- One of two upright plates that hold a drill's belt case and motor on the drill's bearing housing.
- Datum: the drill's axis, and the housing's top, which is level with the underside of the case.
- The housing's side is flat from 54 mm behind the axis to 36 mm in front. It has M10 threads 38 mm behind and 20 mm in front, at 35 and 75 mm below the datum.
- The case is 448 mm long and reaches from 368 mm behind the axis to 80 mm in front.
- Case, motor and motor plate weigh 33 kg; the motor's axis is 266 mm behind the datum. The motor turns at 1,720 rpm.
- Screws in the housing's foot, 40 mm behind and 24 mm in front, lie under the plate's outer face. Their heads end 156 mm below the datum, and a hex key must reach them.
- Needed: 24 a year.

Each plate is a bracket that reaches back from four screws to a motor, so it should be deep where it overhangs. I cut it from 12 mm mild steel by laser; it is welded to the case along its 384 mm top edge and painted with it.

Strength is no issue. Put all 33 kg at the motor's axis, and each plate carries 162 N × 228 mm = 37 N·m at the rear screws. The section there is 95 mm deep less two 11 mm holes, and sees about 2.5 MPa. The depth is for stiffness under a running motor.

Behind the housing the plate is 150 mm deep. Over the housing its lower edge steps up to 95 mm below the datum, which leaves 61 mm above the foot screws for a key. At full depth there would be 6 mm.

A slot of 218 x 25 mm runs through the deep part.

CAD program (FreeCAD, mm):

```python
"""Belt case cheek.

x runs forward from the drill's axis, and y = 0 is the middle of the plate's thickness.
z is the height above the floor: the datum, the housing's top, lies at z = 2040.
"""

import math
import FreeCAD as App
import Part
from FreeCAD import Vector

Y = Vector(0, 1, 0)
CLEAR = {3: 3.4, 4: 4.5, 5: 5.5, 6: 6.6, 8: 9, 10: 11, 12: 13.5, 16: 17.5}


def drill(shape, d, starts, way, depth):
    return shape.cut([Part.makeCylinder(d / 2, depth, start, way) for start in starts])


def outline(*corners):
    """A face on the XZ plane through square corners (u, v) or (u, v, radius)."""
    points = [Vector(corner[0], 0, corner[1]) for corner in corners]
    ends, arcs = [], []
    for i, corner in enumerate(corners):
        point = points[i]
        if len(corner) == 2:
            ends.append((point, point))
            arcs.append(None)
            continue
        radius = corner[2]
        back = (points[i - 1] - point).normalize()
        ahead = (points[(i + 1) % len(points)] - point).normalize()
        first, last = point + back * radius, point + ahead * radius
        middle = point + (back + ahead) * (radius * (1 - math.sqrt(0.5)))
        ends.append((first, last))
        arcs.append(Part.Arc(first, middle, last).toShape())

    edges = []
    for i, arc in enumerate(arcs):
        if arc:
            edges.append(arc)
        edges.append(Part.makeLine(ends[i][1], ends[(i + 1) % len(ends)][0]))
    return Part.Face(Part.Wire(edges))


def rounded(us, vs, radius):
    (u0, u1), (v0, v1) = us, vs
    return outline((u0, v0, radius), (u1, v0, radius), (u1, v1, radius), (u0, v1, radius))


def prism(face, width):
    """Extrudes a face on the XZ plane to a width centred about y = 0."""
    return face.translated(Y * (-width / 2)).extrude(Y * width)


CASE_Z = 2040
CASE_X = (-368, 80)
CHEEK_T = 12
CHEEK_BOLTS = [(x, z) for x in (-38, 20) for z in (1965, 2005)]

cheek = prism(outline((CASE_X[0] + 20, CASE_Z), (CASE_X[0] + 20, 1890, 8), (-70, 1890, 8), (-70, 1945, 8), (36, 1945, 4), (36, CASE_Z)), CHEEK_T)
cheek = cheek.cut(prism(rounded((CASE_X[0] + 50, -100), (1920, 1945), 8), CHEEK_T))
cheek = drill(cheek, CLEAR[10], [Vector(x, -CHEEK_T / 2, z) for x, z in CHEEK_BOLTS], Y, CHEEK_T)

result = cheek
Part.show(result)
```
